Two slotted optical switches swing with a robot's arm from −90 to +90 degrees round a fixed pulley, and this part, 400 a year, tells them where the arm is. At arm angle zero the limit switch stands at 3 degrees with its beam at radius 32.5 mm, and must stay dark over the whole range and 1 degree beyond; the home switch stands at −16 degrees with its beam at 35.5 mm, and must change at zero and differ between the two halves. The pulley's flat top is 60.7 mm across, with M3 threads on a 50 mm circle at 90, 180 and 270 degrees, and lies 1.5 mm above the lower jaws of the 4 mm slots; a 38 mm shaft turns in its middle, a wall stands at radius 37.5, and home must be adjustable by a few degrees.

Both signals come from one flat ring with two tracks. The inner track reaches radius 33.8 mm and runs from −88 to 94 degrees, so it darkens the limit beam over 91 degrees each way. It ends 1.7 mm short of the home beam. The outer track reaches 36.8 mm and starts at −16 degrees, so the home switch changes at arm angle zero and stays dark on the positive side. Elsewhere the ring ends at 31.2 mm, inside both beams.

It is 1 mm thick, which leaves 1.5 mm to each jaw of the slots. The 40 mm bore clears the shaft by 1 mm all round.

Three arc slots let it turn 5 degrees either way about its screws. Both tracks move together, so the limits shift with home: once home is set to change at the arm's zero, they lie 91 degrees from it each way. Flat stainless 304 is laser-cut and tumbled, and needs no coating.

The part in OpenSCAD (millimetres):

```openscad
// Reach flag.

$fn = 180;

CLEARANCE_3 = 3.4;
REACH_LIMIT = [38, 3];
REACH_HOME = [41, -16];
BEAM = 5.5;
TRACK_LAP = 1.3;
REACH_TRIP = 91;
FLAG_T = 1;
PULLEY_CIRCLE = 50;
SHAFT_FLANGE_D = 38;
REACH_FLAG_ANGLES = [90, 180, 270];
FLAG_SET = 5;

bore = SHAFT_FLANGE_D + 2;
screw_circle = PULLEY_CIRCLE;
screw_angles = REACH_FLAG_ANGLES;
limit = REACH_LIMIT;
home = REACH_HOME;
trip = REACH_TRIP;
eps = 0.01;

function polar(radius, angle) = radius * [cos(angle), sin(angle)];

function arc(radius, start, end, centre = [0, 0]) =
    let (steps = ceil(abs(end - start) / 360 * $fn))
    [for (i = [0 : steps]) centre + polar(radius, start + (end - start) * i / steps)];

module sector(radius, start, end) {
    polygon(concat([[0, 0]], arc(radius, start, end)));
}

module slot_arc(radius, start, end, width) {
    polygon(concat(
        arc(radius + width / 2, start, end),
        arc(width / 2, end, end + 180, polar(radius, end)),
        arc(radius - width / 2, end, start),
        arc(width / 2, start + 180, start + 360, polar(radius, start))
    ));
}

difference() {
    linear_extrude(FLAG_T)
        union() {
            circle(limit[0] - BEAM - TRACK_LAP);
            sector(limit[0] - BEAM + TRACK_LAP, limit[1] - trip, limit[1] + trip);
            sector(home[0] - BEAM + TRACK_LAP, home[1], home[1] + trip + 5);
        }

    translate([0, 0, -eps])
        linear_extrude(FLAG_T + 2 * eps) {
            circle(bore / 2);
            for (angle = screw_angles)
                slot_arc(screw_circle / 2, angle - FLAG_SET, angle + FLAG_SET, CLEARANCE_3);
        }
}
```
